In a full switch panel, fingers cannot reach the plug itself, so a handle brings its release out past the cable boot. Datum: the shell's rear face and the cable axis; distances run rearwards, heights from the axis.

- Moulded onto two steel tails, 0.4 thick, mid-planes 8.3 either side of the axis, heights −4.7 to 0.1, ending at 6.0. Between 0.4 and 1.5 their mid-planes slope in from 8.95 to that 8.3. Each has two upright slots, 1 x 3.4, at 3.0 and 4.8.
- Boot on the axis: 10 wide, 9.2 high to 5; then a cone from 9.2 diameter at 7.5 to 5 at 28. A straight 3 mm cable follows.
- The handle moves 2.3 rearwards and must not rub boot or cable.
- Neighbouring plugs limit it to 19 wide and to heights of ±6.75.
- Pull: 30 N in use, 90 N at worst.
- Dry air, up to 70 °C at the shell. 200,000 a year.

The handle has to bend past neighbours and still pull without much stretch. A stiff TPU does that, moulded straight over the steel tails so that the plastic runs through their slots.

Two rails leave a gap 14.6 mm wide for the 10 mm boot. Farther back the handle dips, so that a crossbar passes under the boot. The rails then rise beside the cable, and the end bar passes under it again. The whole reaches 42.6 mm back, about 15 mm beyond the boot, and is 18.9 mm wide.

An eye 17.4 mm long gives grip. Beside it each rail is 1.7 mm wide and about 2.15 mm thick, less its rounded edges: 90 / 6.9 mm² = 13 MPa. The end bar also bends when a finger hooks it, so the 90 N pull has to be tested. All long edges are rounded to 0.5 mm for the hand.

CAD program (CadQuery, mm):

```python
"""Pull tab.

The origin is on the cable axis at the tab's front face, 0.6 behind the shell's rear face; x runs toward the shell, z up.
REAR, TAIL_END, KEYS and TAB_X count instead from a point 18 ahead of the shell's rear face.
"""

import math

import cadquery as cq

WIDTH = 18.35
HEIGHT = 8.5
REAR = -18
SHEET, ARM_R = 0.4, 0.6
ARM_Y = 8.95  # ARM_Y is the middle of the sheet
TAIL_END, TAIL_Y, TAIL_LOW, TAIL_HIGH = -24, 8.3, -4.7, 0.1
KEYS, KEY_W, KEY_H = (-21, -22.8), 1, 3.4  # the tab's plastic runs through these slots
TAB_X, TAB_L, TAB_W = -18.6, 42, 18.9
TAB_LOW, TAB_HIGH, TAB_T, TAB_R = -5.4, 2.8, 2.3, 0.5
TAB_EDGE = [(0, TAB_W / 2, 0), (-5, TAB_W / 2, 25), (-10, 8.8, 20), (-16, 9.3, 12), (-21, 8.1, 8), (-24.5, 9.3, 8), (-40.8, 9.3, 5.5), (-TAB_L, 2.5, 15)]
TAB_GAP = [(1, 7.3, 0), (-20, 7.3, 5)]
TAB_EYE = [(-22.2, 7.6, 3.2), (-39.6, 7.6, 4.6)]
TAB_SWEEP = [(-14.5, -4.5, 12), (-21, -6.4, 7), (-32, -2.3, 14), (-TAB_L - 1, -5.4, 0)]  # it dips clear of the boot and of a straight cable
TAB_SIDE = [(0, TAB_LOW, 0), (-7.5, TAB_LOW, 15), *TAB_SWEEP, *((x, z + TAB_T, r) for x, z, r in TAB_SWEEP[::-1]),
            (-9, -2.6, 5), (-3, TAB_HIGH, 2), (0, TAB_HIGH, 0)]


def outline(corners, plane="XY"):
    """A closed wire through corners (u, v, radius)."""
    points = [cq.Vector(u, v, 0) for u, v, _ in corners]
    arcs = []
    for i, (_, _, r) in enumerate(corners):
        p = points[i]
        back = (points[i - 1] - p).normalized()
        ahead = (points[(i + 1) % len(points)] - p).normalized()
        half = back.getAngle(ahead) / 2
        reach = r / math.tan(half)
        middle = p + (back + ahead).normalized() * (r / math.sin(half) - r) if r else p
        arcs.append((p + back * reach, middle, p + ahead * reach, r))

    first = arcs[0][2]
    wire = cq.Workplane(plane).moveTo(first.x, first.y)
    for start, middle, end, r in arcs[1:] + arcs[:1]:
        wire = wire.lineTo(start.x, start.y)
        if r:
            wire = wire.threePointArc((middle.x, middle.y), (end.x, end.y))
    return wire.close()


def both_sides(corners):
    return [*corners, *((x, -y, r) for x, y, r in corners[::-1] if y)]


def slider_tail():
    """The slider's two sheet tails, which sit in the tab's legs."""
    t = SHEET / 2
    bend_from, bend_to = REAR - 1.5, REAR - 0.4
    shift = t * math.tan(math.atan2(ARM_Y - TAIL_Y, bend_to - bend_from) / 2)
    strip = [(TAIL_END, TAIL_Y + t, 0), (bend_from - shift, TAIL_Y + t, ARM_R),
             (bend_to - shift, ARM_Y + t, ARM_R + SHEET), (REAR, ARM_Y + t, 0),
             (REAR, ARM_Y - t, 0), (bend_to + shift, ARM_Y - t, ARM_R),
             (bend_from + shift, TAIL_Y - t, ARM_R + SHEET), (TAIL_END, TAIL_Y - t, 0)]
    side = [(REAR, TAIL_LOW, 0), (TAIL_END, TAIL_LOW, 0.5), (TAIL_END, TAIL_HIGH, 0.5), (REAR, TAIL_HIGH, 0)]
    keys = (
        cq.Workplane("XZ")
        .pushPoints([(x, (TAIL_LOW + TAIL_HIGH) / 2) for x in KEYS])
        .slot2D(KEY_H, KEY_W, 90)
        .extrude(WIDTH, both=True)
    )
    tail = (
        outline(strip)
        .extrude(HEIGHT, both=True)
        .intersect(outline(side, "XZ").extrude(WIDTH, both=True))
        .cut(keys)
    )
    return tail.union(tail.mirror("XZ"))


def tab_body():
    body = (
        outline(both_sides(TAB_EDGE))
        .extrude(HEIGHT, both=True)
        .cut(outline(both_sides(TAB_GAP)).extrude(HEIGHT, both=True))
        .cut(outline(both_sides(TAB_EYE)).extrude(HEIGHT, both=True))
        .intersect(outline(TAB_SIDE, "XZ").extrude(WIDTH, both=True))
    )
    walls = body.faces().filter(lambda f: abs(f.normalAt().z) < 0.01 and f.Center().x < -0.1)
    return walls.edges("not |Z").fillet(TAB_R)


result = tab_body().cut(slider_tail().translate((-TAB_X, 0, 0)))
```
